Two of these link a stacker's fork carriage to the rollers that run in its mast. Datum: x from the fork heel toward the tail, y from the middle, z from the floor, with the fork tops at z = 290.
- Back plate in front: rear face at x = 60, z = 290 to 738.
- Two rollers on weld-on stubs with 40 mm spigots, 11.5 long, at (135, 345) and (134, 760), seated on the outer face at y = 224.
- A chain bar, x = 103 to 153 and z = 420 to 450, joins the two cheeks and is cut to length.
- Room: mast uprights begin at y = 232, mast ties at x = 190. At the ends of travel the mast caps come to z = 840 and the base beam to z = 280.
- Load on each: 6.9 kN at x = -600, held by the chain at x = 128.
- 240 a year.

The load hangs 728 mm in front of the chain, so each cheek sees 5.0 kNm. With its rollers 415 mm apart, that is 12 kN on each roller, pushing opposite ways.

I make the cheek a flat plate of S355, 20 mm thick and 120 mm deep, standing on edge behind the back plate. At the lower roller's hole the upper roller bends it with at most 12 kN x 0.415 m = 5.0 kNm. Even with the hole counted as empty and no help from the back plate, that is about 135 MPa. The thickness also holds the stubs' 11.5 mm spigots fully.

The rear edge at x = 180 leaves 10 mm to the mast ties. The top at z = 815 leaves 25 mm under the mast caps, and the bottom at z = 300 leaves 20 mm over the base beam. The upper roller stands above the back plate, so the front edge slopes back from the plate to the top. The outline and both 40.2 mm holes are laser-cut in one go.

The model, in FreeCAD:

```python
"""Carriage cheek. x and z are those of the brief; y = 0 is the middle of the plate's thickness, which stands at y = 214 and -214 in the truck."""

import math

import FreeCAD as App
import Part
from FreeCAD import Vector

FAR = Vector(0, 1, 0)

FORK_LOW, FORK_Z, FORK_HIGH = 90, 290, 3500
RISE, STROKE = (FORK_Z - FORK_LOW) / 2, (FORK_HIGH - FORK_LOW) / 2
CHANNEL_TRACK = 79  # rolled to 0.5 either way; it takes the combined rollers of 77.7 that are sold for mast profile Standard 2
CHANNEL_WALL = 16
CHANNEL_D, ROLLER_INSET = CHANNEL_TRACK + 2 * CHANNEL_WALL, 55  # a roller's axis stands so far inside the face of the flange that it bears on
INNER_X = 135
INNER_TOP = 2445
INNER_BACK = INNER_X + ROLLER_INSET
STUB_HOLE = 40.2
CARRIAGE_ROLLER_Z = (FORK_Z + 55, FORK_Z + 470)
CARRIAGE_ROLLERS = [(INNER_X, CARRIAGE_ROLLER_Z[0]), (INNER_BACK - CHANNEL_D + ROLLER_INSET, CARRIAGE_ROLLER_Z[1])]
BACK_X = 45
BACK_T = 15
BACK_TOP = FORK_Z + 448
CARRIAGE_T = 20
CARRIAGE_END = 180
CARRIAGE_TOP = INNER_TOP - STROKE + RISE - 25  # clear of the mast caps at full lift, also with the chains set short


def outline(points, y=0):
    """A polygon; a third number rounds that corner."""
    corners = [Vector(p[0], y, p[1]) for p in points]
    arcs, ends = [], []
    for i, (corner, point) in enumerate(zip(corners, points)):
        if len(point) < 3:
            arcs.append(None)
            ends.append((corner, corner))
            continue
        radius = point[2]
        back = (corners[i - 1] - corner).normalize()
        ahead = (corners[(i + 1) % len(corners)] - corner).normalize()
        half = back.getAngle(ahead) / 2
        reach = radius / math.tan(half)
        start, end = corner + back * reach, corner + ahead * reach
        middle = corner + (back + ahead).normalize() * (radius / math.sin(half) - radius)
        arcs.append(Part.Arc(start, middle, end).toShape())
        ends.append((start, end))
    edges = []
    for i, arc in enumerate(arcs):
        edges.append(Part.LineSegment(ends[i - 1][1], ends[i][0]).toShape())
        if arc:
            edges.append(arc)
    return Part.Face(Part.Wire(edges))


def make_carriage_cheek():
    x0, low = BACK_X + BACK_T, FORK_Z + 10
    profile = outline([(x0, low), (CARRIAGE_END, low, 20), (CARRIAGE_END, CARRIAGE_TOP, 20), (x0 + 50, CARRIAGE_TOP, 10), (x0, BACK_TOP - 10)],
                      -CARRIAGE_T / 2)
    cheek = profile.extrude(FAR * CARRIAGE_T)
    holes = [Part.makeCylinder(STUB_HOLE / 2, CARRIAGE_T + 2, Vector(x, -CARRIAGE_T / 2 - 1, z), FAR) for x, z in CARRIAGE_ROLLERS]
    return cheek.cut(holes)


result = make_carriage_cheek()
Part.show(result)
```
